This part joins two blade spindles to the rotor shaft of a small research rotorcraft that spins at 6,000 rpm; one is needed a year. The shaft is 4 mm in diameter, ends 5.25 mm above the blades' common axis, and has two flats 3.2 mm apart and 4 mm long where it crosses that axis at a right angle, facing square to both. Each spindle has an M4 stub 5.5 mm long and a shoulder that must seat 8 mm from the shaft's axis; each pulls outward with about 490 N, the shaft brings up to 0.32 N m, and the room is dry.

The two pulls oppose each other, so the part is mainly a tie between the spindles, with a shaft through its middle. I turn it from 6061 aluminium as a plain cylinder along the blade axis, 10.5 mm in diameter and 16 mm long, so that its end faces are the seats for the shoulders.

An M4 thread runs 6.5 mm deep from each end, so that it breaks into the shaft hole. The 5.5 mm stubs end 8 - 5.5 = 2.5 mm from the shaft's axis, which leaves them 0.5 mm clear of the shaft. The 4 mm shaft hole crosses the middle. M3 threads from both sides, square to both axes, take set screws that bear on the shaft's flats and carry the torque.

All the holes meet at the middle, so that is the weakest section. About 27 mm² is left there: 490 / 27 = 18 MPa, far below what 6061-T6 bears. The diameter also brings the top of the cylinder level with the shaft's end.

The part in OpenSCAD (millimetres):

```openscad
// Hub.

$fn = 96;

LEAD_IN = 0.3;
TAP_DRILL = 3.3;  // M4
HUB_D = 10.5;
HUB_L = 16;
SHAFT_D = 4;
SPINDLE_D = 4;
SPINDLE_THREAD_L = 5.5;
SPINDLE_SOCKET = SPINDLE_THREAD_L + 1;
SET_SCREW_D = 3;
eps = 0.01;

// A turned pin from z = 0 up, with both ends chamfered.
module pin(d, length, edge) {
    rotate_extrude()
        polygon([
            [0, length],
            [d / 2 - edge, length],
            [d / 2, length - edge],
            [d / 2, edge],
            [d / 2 - edge, 0],
            [0, 0]
        ]);
}

// Feathering axis along z, rotor shaft along x, set screws along y.
module hub() {
    half = HUB_L / 2;
    difference() {
        translate([0, 0, -half])
            pin(HUB_D, HUB_L, LEAD_IN);

        cylinder(d = TAP_DRILL, h = HUB_L + 2 * eps, center = true);

        for (end = [0, 1])
            mirror([0, 0, end])
                translate([0, 0, half - SPINDLE_SOCKET])
                    cylinder(d = SPINDLE_D, h = SPINDLE_SOCKET + eps);

        rotate([0, 90, 0])
            cylinder(d = SHAFT_D, h = HUB_D + 1, center = true);

        // The set screw hole is tangent to the socket floors; turning it by
        // half a facet keeps a corner from touching them along a line.
        rotate([90, 0, 0])
            rotate(180 / $fn)
                cylinder(d = SET_SCREW_D, h = HUB_D + 1, center = true);
    }
}

hub();
```
